- Closes the space at floor level in front of the wrapper, so that cartons and dirt don't gather under it.
- Datum: the sealer cabinet's wall for x, the floor for z, the front face of the wrapper's base tube for depth.
- It fits between that wall and the film unit's foot at x = 1720. The film unit overhangs this foot to x = 1642; its two side plates, 5 to 20 and 540 to 555 in front of the base tube, have their undersides at 110.
- Three arms, 60 wide, carry it. They stand at x = 75, 838 and 1600, reach 322 forward from the base tube, and their tops are 108 above the floor. Each has two M6 rivet nuts in its top, 262 and 62 in front of the base tube.
- The base tube's top is at 110; the cover should be level with it.
- It carries no load beyond cleaning. A mop must not catch on it, and the floor may be uneven by a few millimetres.
- 12 a year.

The arms' tops are at 108 and the base tube's at 110, so a 2 mm sheet comes out level. One fold turns it into a lid and a front: 328 deep and 106 high, with a 2 mm inside radius. A single piece has no seam at the front edge where water from wiping could enter.

The front ends 4 above the floor, which clears small humps. It stands 6 in front of the arms' ends, and the lid stops 2 short of the base tube. At 1714 long it leaves 5 at the cabinet and 1 at the film unit's foot.

Laser cutting and one fold in 304 need no tool of their own, and the stainless needs no paint that a mop would chip. Six 6.6 holes, two over each arm, take M6 screws, so the cover comes off for access. It doesn't lift straight up, as the film unit hangs over its right end: with the screws out, it draws forward. The lid has no gap under the film unit's rear side plate, but beyond the last arm its rear corner is free and gives. The folded front edge is stiff, and meets the front side plate when the cover is 210 out, again with no gap. By then the cover's weight lies beyond the arms' ends, so its front dips under the plate, by up to the 4 it has above the floor.

The part in CadQuery (millimetres):

```python
"""Plinth cover.

x = 0 is its left end, 5 from the cabinet's wall; y = 0 its front face, 330 in front of the base tube; z = 0 the lid's top, 110 above the floor.
The constants count from the whole line's zero: there the cabinet's wall is at x = 810, and the base tube's front face at y = 265.
"""

import cadquery as cq


def spread(first, last, count):
    return [first + (last - first) * k / (count - 1) for k in range(count)]


CLEARANCE = {3: 3.4, 4: 4.5, 5: 5.5, 6: 6.6, 8: 9, 10: 11, 12: 13.5}
PLINTH_H = 110
BASE_Y = (315, 620)
PLINTH_Y = -15
PLINTH_X = (815, 2530)

PLINTH_ARMS = spread(PLINTH_X[0] + 70, PLINTH_X[1] - 120, 3)
PLINTH_COVER_SCREWS = [(x - PLINTH_X[0], y + 8) for x in PLINTH_ARMS for y in (60, 260)]
t = 2

length = PLINTH_X[1] - PLINTH_X[0] - 1
depth = BASE_Y[0] - PLINTH_Y - 2
bottom = 4 - PLINTH_H

# Sheet of thickness t; the bend has the inside radius t
result = (
    cq.Workplane("YZ")
    .moveTo(depth, 0)
    .lineTo(2 * t, 0)
    .tangentArcPoint((0, -2 * t), relative=False)
    .lineTo(0, bottom)
    .lineTo(t, bottom)
    .lineTo(t, -2 * t)
    .tangentArcPoint((2 * t, -t), relative=False)
    .lineTo(depth, -t)
    .close()
    .extrude(length)
    .faces(">Z")
    .workplane(origin=(0, 0, 0))
    .pushPoints(PLINTH_COVER_SCREWS)
    .hole(CLEARANCE[6])
)
```
